Two identical halves form a closed 25 mm gas loop for an NF3 plasma at 1 to 10 Torr; design one half. Datum is the loop's centre: x across, y towards the other half, z towards this half's port. The other half is turned 180 degrees about x.

A port plate (x ±50.8, y -76.5 to 21.5) lies on z = 96, with its port at y = -37.5 and M5 screws at x = ±44.5, y = -63, -37.5, -17.5 and 8. Two wound cores, 73 outside, 46 inside and 38 long, with a soft 3 mm pad at each end, centre on y = 0, z = ±39; no metal may close a turn through them. In each core a 2 mm alumina ring, 36 / 29.7, and an O-ring part the halves. A 25.4 x 2 window faces the lower leg. A hairpin of 9.53 mm water tube cools the back, y = -68: its legs come down from the port plate at x = ±22, and its bend centres on z = -50. A plate clamps it there with M5 screws at x = ±33, z = -62, 8 and 76. Each flank takes two M6 screws, through the case's spacers, at y = -55, z = ±40, and an M4 at y = -35, z = -60: a thermal switch at +x, an earth lead at -x. Heat is 1.75 kW; 800 a year.

The block must conduct 1.75 kW and resist fluorine, so it is 6061-T6, milled from billet, with 50 µm of hard anodising in the channel. One straight bore from the port meets two cross bores, so every surface can be reached for finishing.

Each leg ends in a 44 mm nose inside a 75 mm pocket, which leaves 1 mm inside and outside the winding. Two pockets, with their floors 21.5 mm from the centre, give 43 mm for 44 mm of core and pads, so the pads are squeezed.

The joint face stops 1 mm short of the centre, which makes the 2 mm break. A 29.4 mm lip on one nose enters the other half's 31.4 mm recess and shades ring and seal from the plasma.

A 14 mm thick head reaches y = 21.5 to carry the port plate. The tail ends at z = -80, 2 mm short of the other half's head. The back has a half-round bed for the water tube and a threaded window seat.

CAD program (CadQuery, mm):

```python
"""Plasma block. One half of the loop: a long bore from the port and two cross legs. Each leg ends in a nose, inside its core.

Both blocks are earthed outside the cores. Their noses don't touch, so only the plasma threads a core"""

from math import dist
import cadquery as cq

HEIGHT = 256
MID = HEIGHT / 2
PLATE_W = 101.6
PLATE_L = 98
PLATE_T = 32
PORT_Y, PLATE_OFF = 37.5, 10
PLATE_SCREWS = [(x, PLATE_OFF + y) for x in (-44.5, 44.5) for y in (-35.5, -10, 10, 35.5)]
RING_M = 30
RING_PITCH = 1
TUBE_X = 22
TUBE_DEPTH = 12
TUBE_SEAT = 9.6
HAIRPIN_Z = -50
TEE_FOOT = 15
TEE_SOCKET = 8
BLOCK_L = HEIGHT - 2 * PLATE_T
BACK, HEAD_Y = 68, PLATE_OFF + PLATE_L / 2 - PORT_Y
HEAD_T, BORE, LEG_Z, BREAK = 14, 25, 39, 2
TAIL = HEAD_T + BREAK - BLOCK_L / 2
NOSE_D, POCKET_D, POCKET_Y = 44, 75, 21.5
LIP_D, LIP_H, LIP_GAP, LIP_R = 29.4, 3.5, 1, 1
RECESS_D, RECESS_DEPTH = LIP_D + 2 * LIP_GAP, LIP_H - BREAK + LIP_GAP
LONG_BORE, CROSS_BORE = BLOCK_L / 2 + LEG_Z + BORE / 2 + 1, LIP_H + PORT_Y - 4
LEAD_W, LEAD_Y = 12, 5
BOLT_X, BOLT_Z, BOLT_HOLE, BOLT_CBORE, BOLT_DEPTH, BOLT_THREAD = 42, 64, 8.2, 13.5, 10, 14
BOLT_HOLES = [(x, BOLT_Z) for x in (-BOLT_X, BOLT_X)]
BUSH_SEAT = 12.1
BUSH_DEPTH = 6
MOUNTS = [(x, z) for x in (-33, 33) for z in (-62, 8, 76)]
FLANK_AT = (-35, -60)  # a thermal switch on the right, an earth lead on the left
SPACER_Y = 55
SPACER_Z = 40
SPACER_THREAD = 14
BLOCK_THREAD = 12
GROOVE_W = 3.4
GROOVE_DEPTH = 1.95
WINDOW_SEAL_D = 16
WINDOW_SEAT = 25.6
WINDOW_DEPTH = 12
SIGHT_D = 10
CLAMP_THREAD = 8
CLAMP_DRILLED = 9.5


def turned(*profile):
    """Revolves an outline of (radius, z) about z."""
    return cq.Workplane("XZ").polyline(profile).close().revolve(360, (0, 0, 0), (0, 1, 0))


def tapped(size, core, thread, spare=2):
    """What drill and tap take out under z = 0."""
    return turned((0, 0), (size / 2, 0), (size / 2, -thread), (core / 2, -thread), (core / 2, -thread - spare), (0, -thread - spare - 0.3 * core))


def drilled(d, depth):
    return turned((0, 0), (d / 2, 0), (d / 2, -depth), (0, -depth - 0.3 * d))


def placed(tool, plane, points=((0, 0),)):
    """Copies of a tool at points of a workplane."""
    return plane.pushPoints(points).eachpoint(lambda loc: tool.val().moved(loc), True)


def front(y, z=0):
    """A workplane that faces the other block. Its y runs down."""
    return cq.Workplane(cq.Plane((0, y, z), (1, 0, 0), (0, 1, 0)))


def back(z=0):
    """A workplane on the block's back."""
    return cq.Workplane("XZ", origin=(0, -BACK, z))


def flank(s, y, z):
    """A workplane on the right (s = 1) or left (s = -1) flank."""
    return cq.Workplane(cq.Plane((s * PLATE_W / 2, y, z), (0, 1, 0), (s, 0, 0)))


TAP_DRILL = {3: 2.5, 4: 3.3, 5: 4.2, 6: 5, 8: 6.8}
HAIRPIN_LEG = MID - TUBE_DEPTH - TEE_FOOT + TEE_SOCKET - HAIRPIN_Z


def hairpin_bed():
    """The hairpin's room on a block's back: half of it in the block, half in the plate that clamps it."""
    end = HAIRPIN_Z + HAIRPIN_LEG
    path = (
        back()
        .moveTo(-TUBE_X, end)
        .lineTo(-TUBE_X, HAIRPIN_Z)
        .threePointArc((0, HAIRPIN_Z - TUBE_X), (TUBE_X, HAIRPIN_Z))
        .lineTo(TUBE_X, end)
    )
    return cq.Workplane("XY", origin=(-TUBE_X, -BACK, end)).circle(TUBE_SEAT / 2).sweep(path)


top, face = BLOCK_L / 2, -BREAK / 2
legs = [(0, LEG_Z), (0, -LEG_Z)]
body = (
    cq.Workplane("YZ")
    .polyline([(-BACK, top), (-BACK, TAIL), (face, TAIL), (face, top - HEAD_T), (HEAD_Y, top - HEAD_T), (HEAD_Y, top)])
    .close()
    .extrude(PLATE_W / 2, both=True)
)

# Core pockets and the slots for the primaries' leads
body = body.cut(front(0).pushPoints(legs).circle(POCKET_D / 2).circle(NOSE_D / 2).extrude(-POCKET_Y))
body = body.cut(
    cq.Workplane("XY")
    .pushPoints([(PLATE_W / 2, 0, z) for z in (LEG_Z, -LEG_Z)])
    .box(PLATE_W - (POCKET_D + NOSE_D) / 2, 2 * LEAD_Y, LEAD_W)
)

# A lip on one nose enters a recess in the other block's, and shades ring and seal from the plasma
body = body.union(front(face, LEG_Z).circle(LIP_D / 2).extrude(LIP_H))
body = body.cut(front(face, -LEG_Z).circle(RECESS_D / 2).extrude(-RECESS_DEPTH))

# Gas channel. Abrasive flow rounds the edges where its bores cross; those radii are left out
port = (0, -PORT_Y, top)
body = body.cut(placed(drilled(BORE, LONG_BORE), cq.Workplane("XY", origin=port)))
body = body.cut(placed(tapped(5, TAP_DRILL[5], HEAD_T + 2), cq.Workplane("XY", origin=port), PLATE_SCREWS))
body = body.cut(placed(drilled(BORE, CROSS_BORE), front(LIP_H), legs))

# The anodising needs round edges on lip and recess
rims = [(LIP_D, face + LIP_H), (BORE, face + LIP_H), (RECESS_D, face), (BORE, face - RECESS_DEPTH)]
body = (
    body.edges("%CIRCLE")
    .filter(lambda e: any(dist((2 * e.radius(), e.Center().y), rim) < 0.01 for rim in rims))
    .fillet(LIP_R)
)

body = body.cut(hairpin_bed())
body = body.cut(placed(tapped(5, TAP_DRILL[5], BLOCK_THREAD), back(), MOUNTS))

# Window seat with its seal groove, and the thread for its clamp
window = turned(
    (0, 0),
    (RING_M / 2, 0),
    (RING_M / 2, -CLAMP_THREAD),
    ((RING_M - RING_PITCH) / 2, -CLAMP_THREAD),
    ((RING_M - RING_PITCH) / 2, -CLAMP_DRILLED),
    (WINDOW_SEAT / 2, -CLAMP_DRILLED),
    (WINDOW_SEAT / 2, -WINDOW_DEPTH),
    (WINDOW_SEAL_D / 2 + GROOVE_W, -WINDOW_DEPTH),
    (WINDOW_SEAL_D / 2 + GROOVE_W, -WINDOW_DEPTH - GROOVE_DEPTH),
    (WINDOW_SEAL_D / 2, -WINDOW_DEPTH - GROOVE_DEPTH),
    (WINDOW_SEAL_D / 2, -WINDOW_DEPTH),
    (SIGHT_D / 2, -WINDOW_DEPTH),
    (SIGHT_D / 2, PORT_Y - BACK),
    (0, PORT_Y - BACK),
)
body = body.cut(placed(window, back(-LEG_Z)))

# Bolts to the other block, and the seats of their bushes
body = body.copyWorkplane(back()).pushPoints(BOLT_HOLES).cboreHole(BOLT_HOLE, BOLT_CBORE, BOLT_DEPTH, BACK)
body = body.cut(
    front(face).pushPoints([(x, s * z) for x, z in BOLT_HOLES for s in (-1, 1)]).circle(BUSH_SEAT / 2).extrude(-BUSH_DEPTH)
)
body = body.cut(placed(tapped(6, TAP_DRILL[6], BOLT_THREAD), front(face - BUSH_DEPTH), BOLT_HOLES))

# In the flanks: thermal switch, earth lead and spacers
for s in (-1, 1):
    body = body.cut(placed(tapped(4, TAP_DRILL[4], BLOCK_THREAD), flank(s, *FLANK_AT)))
    for z in (-SPACER_Z, SPACER_Z):
        body = body.cut(placed(tapped(6, TAP_DRILL[6], SPACER_THREAD), flank(s, -SPACER_Y, z)))

result = body
```
